A small motor rides up and down 19 mm on a carriage. Its cable is soldered to a board on its side, and must be covered, relieved of pull and kept away from a spinning flag.

Datum: the line through two M2 threads in the motor's side, 7.7 mm either way from the middle; up, and out from the side, in mm.

- Board and cores: 8.4 wide, standing out 6.
- Cable: 5.2 diameter, leaving upward, 3.8 out. Bend radius at least 15.6.
- Rubber strain relief on the cable: neck 6.2; collar 8.6 across, from 5.5 to 7.1 up; inner wings 8.8 wide, 6.7 high, with their upper face at 4.
- Flag: sweeps a radius of 10.7 at 14 up, round an axis 17.8 behind the cable's.
- The cable beyond flexes with every stroke. Keep it 3 from the flag under a 10 N push.
- 400 a year.

A cover alone would leave the cable free to lean into the flag. So this one grows a horn beside the cable, and a 2.5 mm cable tie clamps the cable to it near the flag's height. Printing in PA12 powder makes hood and leaning horn in one piece without a tool.

The cable bends at a radius of 20 mm through 25° up to the tie, above its 15.6 mm limit. It passes about 3.8 mm from the flag's sweep. A saddle 5.5 mm long, flared at both ends, seats it, and a 3.5 mm groove keeps the tie in place.

A push of 10 N acts about 10 mm above the horn's foot. On a section of 5.2 × 4.5 mm, and on the thinner one behind the saddle, that is under 10 MPa, low for PA12.

The hood is 23 × 13.5 × 7.8 mm. Its room of 9.2 × 8 × 6.8 mm clears board and wings. A 1.5 mm wall with a U-shaped slot lies between the strain relief's wings and collar, and takes the cable's pull.

The model, in CadQuery:

```python
"""Turn cable cover. The cable cover with a horn: the cable lies in its saddle, and the tie in its groove.

X runs across, Y up and Z out from the motor's side; the origin lies on that side, midway between the two screws.
"""

import cadquery as cq

CLEAR = {2: 2.4, 2.5: 2.9, 3: 3.4}
EDGE = 0.3  # chamfer of the base's side edges, and the step of the saddle's flare
COVER_W, COVER_TOP_W, COVER_FRONT, COVER_BACK, COVER_BASE, COVER_H, COVER_CORNER = 23, 12, 5.5, 8, 3.6, 7.8, 1.5
COVER_SCREW = 7.7
COVER_SINK_D = 4.6
COVER_FLOOR = 2.5
ROOM_W, ROOM_L, ROOM_H = 9.2, 8, 6.8  # room for the board and the cable's end
CABLE_D = 5.2
CABLE_H = 3.8
NECK_D = 6.2
COLLAR_D = 8.6
COLLAR_T = 1.6
TIE_BEND, TIE_LEAN, TIE_WAY = 20, 25, 30  # the cable's radius from collar to tie, its lean there, and the lean's way from +X toward the flag's axis
TIE_W = 2.5
HORN_WAY, HORN_FRONT, HORN_BACK, HORN_R = 12, 1.9, 6.4, 1.5  # its way round the cable, its faces from the cable's axis, and its back corners
HORN_SADDLE, HORN_WAIST, HORN_WAIST_W = 5.5, 5.8, 3.5  # length of the cable's seat; floor and width of the tie's groove
HORN_PLAY = 0.3  # from its foot to the collar and to the motor's side


def turned(points):
    """A solid of revolution about Z through (radius, z) points."""
    return cq.Workplane("XZ").polyline(points).close().revolve(360, (0, 0, 0), (0, 1, 0))


def cable_slot():
    """The U-shaped mouth of a cover, seen along the cable."""
    return (
        cq.Workplane("XZ")
        .moveTo(-NECK_D / 2, 0)
        .lineTo(-NECK_D / 2, CABLE_H)
        .threePointArc((0, CABLE_H + NECK_D / 2), (NECK_D / 2, CABLE_H))
        .lineTo(NECK_D / 2, 0)
        .close()
    )


def make_cable_cover():
    length = COVER_FRONT + COVER_BACK
    base = (
        cq.Workplane("XY")
        .box(COVER_W, length, COVER_BASE, centered=(True, True, False))
        .translate((0, COVER_FRONT - length / 2, 0))
        .edges("|Z")
        .chamfer(COVER_CORNER)
        .faces(">Z")
        .edges("|Y")
        .chamfer(EDGE)
    )
    hood = (  # the hood, sloping on three sides
        cq.Workplane("XY", origin=(0, 0, COVER_BASE))
        .moveTo(0, COVER_FRONT - (length - 0.5) / 2)
        .rect(COVER_W - 2 * COVER_CORNER, length - 0.5)
        .workplane(offset=COVER_H - COVER_BASE)
        .moveTo(0, COVER_FRONT - (length - 2) / 2)
        .rect(COVER_TOP_W, length - 2)
        .loft()
    )
    room = cq.Workplane("XY").box(ROOM_W, ROOM_L, ROOM_H, centered=(True, True, False))
    return (
        base.union(hood)
        .cut(room)
        .cut(cable_slot().extrude(-COVER_FRONT))
        .copyWorkplane(cq.Workplane("XY", origin=(0, 0, COVER_H)))
        .pushPoints([(-COVER_SCREW, 0), (COVER_SCREW, 0)])
        .cboreHole(CLEAR[2], COVER_SINK_D, COVER_H - COVER_FLOOR)
    )


def tie_seat():
    """In a cover's frame: the tie's middle on the cable's axis, with Z along the cable and X toward the horn."""
    collar = cq.Location((0, COVER_FRONT + COLLAR_T, CABLE_H), (1, 0, 0), -90)
    return (
        collar
        * cq.Location((0, 0, 0), (0, 0, 1), TIE_WAY)
        * cq.Location((TIE_BEND, 0, 0), (0, 1, 0), TIE_LEAN)
        * cq.Location((-TIE_BEND, 0, 0))
        * cq.Location((0, 0, 0), (0, 0, 1), HORN_WAY - TIE_WAY)
    )


def horn_section(back):
    return (
        cq.Sketch()
        .push([((HORN_FRONT + back) / 2, 0)])
        .rect(back - HORN_FRONT, CABLE_D)
        .reset()
        .vertices(">X")
        .fillet(HORN_R)
        .reset()
    )


def prism(place, section, height):
    return cq.Workplane(cq.Plane(place)).placeSketch(section).extrude(height)


r, end, rise = CABLE_D / 2, HORN_SADDLE / 2, COLLAR_T + HORN_PLAY
seat, section = tie_seat(), horn_section(HORN_BACK)
foot = cq.Location((COLLAR_D / 2 + HORN_PLAY - HORN_FRONT, COVER_FRONT, r + HORN_PLAY), (1, 0, 0), -90)
foot_end = foot * cq.Location((0, 0, rise))
seat_start = seat * cq.Location((0, 0, -end))
groove_start = seat * cq.Location((0, 0, -HORN_WAIST_W / 2))

neck = cq.Workplane("XY").placeSketch(section.moved(foot_end), section.moved(seat_start)).loft(ruled=True)
groove = prism(groove_start, section, HORN_WAIST_W).cut(prism(groove_start, horn_section(HORN_WAIST), HORN_WAIST_W))
# the saddle is flared at both ends
saddle = turned([(0, -2 * end), (r + 3 * EDGE, -2 * end), (r, -TIE_W / 2), (r, TIE_W / 2), (r + EDGE, end), (0, end)])

result = (
    make_cable_cover()
    .union(prism(foot, section, rise))
    .union(neck)
    .union(prism(seat_start, section, HORN_SADDLE))
    .cut(groove)
    .cut(cq.Workplane(obj=saddle.val().moved(seat)))
)
```
